The cover closes the underside of a pipette carousel, carries its feet and holds a loose steel disc in place. Heights are from the cover's upper face, radii from the stand's axis.

- The disc lies on the upper face: 136 mm across, 5 mm thick, with four 12.5 mm holes at radius 34 mm. The cover must locate it.
- Above each hole is a boss with its end at 5 mm, for a 3.5 × 13 mm thread-forming screw with a 6.6 mm head. Ribs bear on the disc at the same height.
- The disc's thickness varies with the strip, yet it must be clamped without rattle.
- The opening in the base has a radius of 90 mm.
- Four feet at radius 76 mm, 22.5° from the screws, have 6 mm stems with 7 mm barbs, 2 mm from pad to barb.
- A jerk when carried puts 20 N on the cover from the disc.
- Wiped with 70% ethanol. 20,000 a year.

One ASA moulding does the locating, clamping and closing. It is a plate 2 mm thick, which the feet's stems can grip, and 179.2 mm across, 0.4 mm clear of the opening all round.

Four hollow wells rise through the disc's holes. They are 12 mm wide where they leave the plate, which centres the disc, and the screw heads sit inside them, 1.7 mm above the underside. Their tops stop 0.4 mm short of the bosses. If they touched, a thin disc would stay loose; with the gap, the screws pull until the disc is tight against the ribs. Each well's floor is 2 mm thick and takes about 5 N of the 20 N jerk.

The holes for the feet are 6 mm wide, opened to 7.2 mm underneath so that the barb can be pushed in. Wells and holes all lie along the mould's opening direction, so two halves are enough.

CAD program (OpenSCAD, mm):

```openscad
// Cover, z from its underside; the upper face is at z = COVER_T.

$fn = 96;

BASE_RIBS = 8;
COVER_R = 89.6;
COVER_T = 2;
WELL_R = 4;
BALLAST_T = 5;
BALLAST_HOLE = 12.5;
WELL_GAP = 0.4;  // the wells end short of the bosses, so that the screws clamp the ballast on the ribs
WELL_H = COVER_T + BALLAST_T - WELL_GAP;
SCREWS = 4;
SCREW_R = 34;
SCREW_D = 3.5;
FEET = 4;
FOOT_R = 76;
FOOT_ANGLE = 180 / BASE_RIBS;
FOOT_STEM = 6;
FOOT_BARB = 0.5;
eps = 0.01;

module polar(r, count, start = 0) {
    for (i = [0 : count - 1])
        rotate([0, 0, start + i * 360 / count])
            translate([r, 0, 0])
                children();
}

// conical cutter from z = 0 up to h, carried on below the face that it opens
module cone_cut(r1, r2, h) {
    translate([0, 0, -eps])
        cylinder(h = h + eps, r1 = r1 + (r1 - r2) * eps / h, r2 = r2);
}

module hole(r, h) {
    translate([0, 0, -eps])
        cylinder(h = h + 2 * eps, r = r);
}

difference() {
    union() {
        cylinder(h = COVER_T, r = COVER_R, $fn = 360);
        polar(SCREW_R, SCREWS)  // screw wells, which also locate the ballast
            cylinder(h = WELL_H, r1 = BALLAST_HOLE / 2 - 0.2, r2 = BALLAST_HOLE / 2 - 0.4);
    }
    polar(SCREW_R, SCREWS) {
        cone_cut(WELL_R + 0.1, WELL_R - 0.1, WELL_H - COVER_T);
        hole(SCREW_D / 2 + 0.2, WELL_H);
    }
    polar(FOOT_R, FEET, FOOT_ANGLE) {
        hole(FOOT_STEM / 2, COVER_T);
        cone_cut(FOOT_STEM / 2 + FOOT_BARB + 0.1, FOOT_STEM / 2, COVER_T / 2);  // lead-in for the barb
    }
}
```
